A dry vacuum pump has an inlet check valve, whose disc lies open and rises 20 mm to shut. This part lies under it, guides the disc's stem and passes the gas.

Heights are from the pump's inlet face, which has a 102 mm bore, its own O-ring, and eight M16 studs on a 175 mm circle, straddling the centre lines. The valve's body stands at 28 mm. It is 156 mm outside and 122 inside, plain below, and must be centred here.

The 9.6 mm stem runs in a plastic bush with a 16 mm shank and a 36 mm head. The bush snaps in from above and grips 31 mm below its head. Disc and stem weigh 0.63 N.

Expect 750 m³/h of solvent and water vapour, at pressures down to 0.013 mbar. Anything that comes loose falls into the rotors. Fifty a year.

Ring, spokes and hub are one piece of 316, because a separate hub could drop into the rotors. It is turned, then drilled and milled, and passivated against the solvents.

Three windows reach from 18 mm radius out to the pump's 51 mm. They open about 5,900 mm², so 750 m³/h passes at 0.208 / 0.0059 = 35 m/s. The spokes between them widen from 6 mm at the hub to 18 mm at the rim.

The ring is 28 mm thick, with a spigot 3 mm higher. Together they give the bush its 31 mm, about three stem diameters, which keeps the disc level as it rises. The hub is 36 mm across, so the bush's head is supported to its edge.

The spigot is 121.85 mm across and centres the valve body with 0.15 mm of play. The body's face is plain, so this part has the O-ring groove. Eight 19 mm holes pass the studs.

CAD program (build123d, mm):

```python
"""Valve carrier. The ring under the check valve; its spigot centres the body, and its spokes carry the stem's bush"""

import math
from build123d import *

UP = (0, 0, 1)
DOWN = (0, 0, -1)
FAR = (0, 1, 0)
REAR = (1, 0, 0)
CUT = Mode.SUBTRACT
NPT_14, NPT_12, NPT_34 = 13.7, 21.3, 26.7  # ASME B1.20.1: 1/4, 1/2 and 3/4 in
R_14, R_12, R_114 = 13.16, 20.96, 41.91  # ISO 7-1, R in Rp: 1/4, 1/2 and 1 1/4 in
FILLER_THREAD = 30  # M30 x 1.5
UNC_12 = 12.7  # 1/2-13 UNC
PITCH = {4: 0.7, 5: 0.8, 6: 1, 8: 1.25, 10: 1.5, 12: 1.75, 14: 2, 16: 2, UNC_12: 1.954,
         NPT_14: 1.411, NPT_12: 1.814, NPT_34: 1.814, R_14: 1.337, R_12: 1.814, R_114: 2.309, FILLER_THREAD: 1.5}
TAP_DRILL = {R_14: 11.5, R_12: 18.75, R_114: 39.5}
DRILL_POINT = 0.3  # its height in diameters
DOWEL_SLOT_L = 14  # length of a slotted dowel hole; this part has none
CORD, GROOVE_W, GROOVE_DEEP = 4, 5.2, 3.1  # face O-rings, squeezed 22%
LEAD_IN, EDGE = 1, 0.5  # chamfers where a fit begins, and on other machined edges
INLET_BORE = 102
STACK_D, STACK_CIRCLE, STACK_STUDS, STACK_RING = 210, 175, 8, 132  # JIS B2220 10K 100A
CARRIER_T = 28
CHECK_ROOM_D = 122
CARRIER_SPOKES, CARRIER_SPIGOT, CARRIER_PLAY = 3, 3, 0.15
GUIDE_D = 16
GUIDE_L = CARRIER_T + CARRIER_SPIGOT
FLANGE_HOLE = 19


def at(origin, way=UP, turn=0):
    """A place whose z points along way, turned about it."""
    across = FAR if abs(way[0]) > 0.5 else REAR
    return Plane(origin, x_dir=across, z_dir=way).location * Rot(0, 0, turn)


def polar(r, angle):
    return r * math.cos(math.radians(angle)), r * math.sin(math.radians(angle))


def bolt_circle(d, n):
    """Places that straddle the centre lines."""
    return [polar(d / 2, (k + 0.5) * 360 / n) for k in range(n)]


def rounds(places, way, d, length, mode=Mode.ADD):
    with Locations(*[at(place, way) for place in places]):
        Cylinder(d / 2, length, align=(Align.CENTER, Align.CENTER, Align.MIN), mode=mode)


def drill(places, way, d, depth):
    rounds(places, way, d, depth, CUT)


def plain_hole(d, depth):
    return Solid.make_cylinder(d / 2, depth)


def tapped_hole(d, depth, drilled=None):
    return plain_hole(d, depth).fuse(plain_hole(core_size(d), core_depth(d, depth, drilled)))


def pointed_hole(d, depth):
    return plain_hole(d, depth).fuse(Solid.make_cone(d / 2, 0, DRILL_POINT * d, Plane.XY.offset(depth)))


def slotted_hole(width, depth):
    return Solid.extrude(slot(DOWEL_SLOT_L, width).face(), (0, 0, depth))


def hole_mouth(d, size):
    return Solid.make_cone(d / 2 + size, d / 2, size)


def cut_holes(table):
    """A hole table, cut as one feature; each row gives places, way, diameter and depth."""
    forms = {"tapped": tapped_hole, "pointed": pointed_hole, "slotted": slotted_hole, "led in": hole_mouth}
    add([at(place, way) * forms.get(kind, plain_hole)(*sizes) for kind, rows in table.items() for places, way, *sizes in rows for place in places], mode=CUT)


def core_size(d):
    return TAP_DRILL.get(d, d - PITCH[d])


def core_depth(d, tapped, drilled=None):
    """The core hole runs on for three pitches unless its depth is given."""
    return drilled or tapped + 3 * PITCH[d]


def lead_in(places, way, d, size):
    """A chamfer of 45 degrees at the mouths of holes."""
    cut_holes({"led in": [(places, way, d, size)]})


def disc(d, z0, z1, mode=Mode.ADD):
    rounds([(0, 0, z0)], UP, d, z1 - z0, mode)


def raised(sketch, place, way, height, mode=Mode.ADD, turn=0):
    extrude(at(place, way, turn) * sketch, height, dir=way, mode=mode)


def slot(length, width):
    with BuildSketch() as sketch:
        SlotOverall(length, width)
    return sketch.sketch


def sector(r0, r1, a0, a1, corner=0):
    with BuildSketch() as sketch:
        with BuildLine():
            inner, outer = CenterArc((0, 0), r0, a0, a1 - a0), CenterArc((0, 0), r1, a0, a1 - a0)
            Line(inner @ 0, outer @ 0)
            Line(inner @ 1, outer @ 1)
        make_face()
        if corner:
            fillet(sketch.vertices(), corner)
    return sketch.sketch


def ring_groove(place, way, bore):
    """The groove for a round O-ring of this bore."""
    with BuildSketch(mode=Mode.PRIVATE) as groove:
        Circle((bore + CORD + GROOVE_W) / 2)
        Circle((bore + CORD - GROOVE_W) / 2, mode=CUT)
    raised(groove.sketch, place, way, GROOVE_DEEP, CUT)


def on_level(z, places):
    return [(x, y, z) for x, y in places]


def ring(bore, outside, length, edge=0):
    with BuildPart() as part:
        disc(outside, 0, length)
        if edge:
            chamfer(part.edges().filter_by(GeomType.CIRCLE), edge)
        disc(bore, 0, length, CUT)
    return part.part


def carrier_window():
    return sector(18, INLET_BORE / 2, 10, 360 / CARRIER_SPOKES - 10, corner=6)


with BuildPart() as carrier:
    add(ring(GUIDE_D, STACK_D, CARRIER_T, LEAD_IN))
    add(ring(GUIDE_D, CHECK_ROOM_D - CARRIER_PLAY, GUIDE_L, EDGE))
    lead_in([(0, 0, GUIDE_L)], DOWN, GUIDE_D, EDGE)
    for k in range(CARRIER_SPOKES):
        raised(carrier_window(), (0, 0, 0), UP, GUIDE_L, CUT, 360 / CARRIER_SPOKES * k)
    drill(on_level(0, bolt_circle(STACK_CIRCLE, STACK_STUDS)), UP, FLANGE_HOLE, CARRIER_T)
    ring_groove((0, 0, CARRIER_T), DOWN, STACK_RING)

result = carrier.part
```
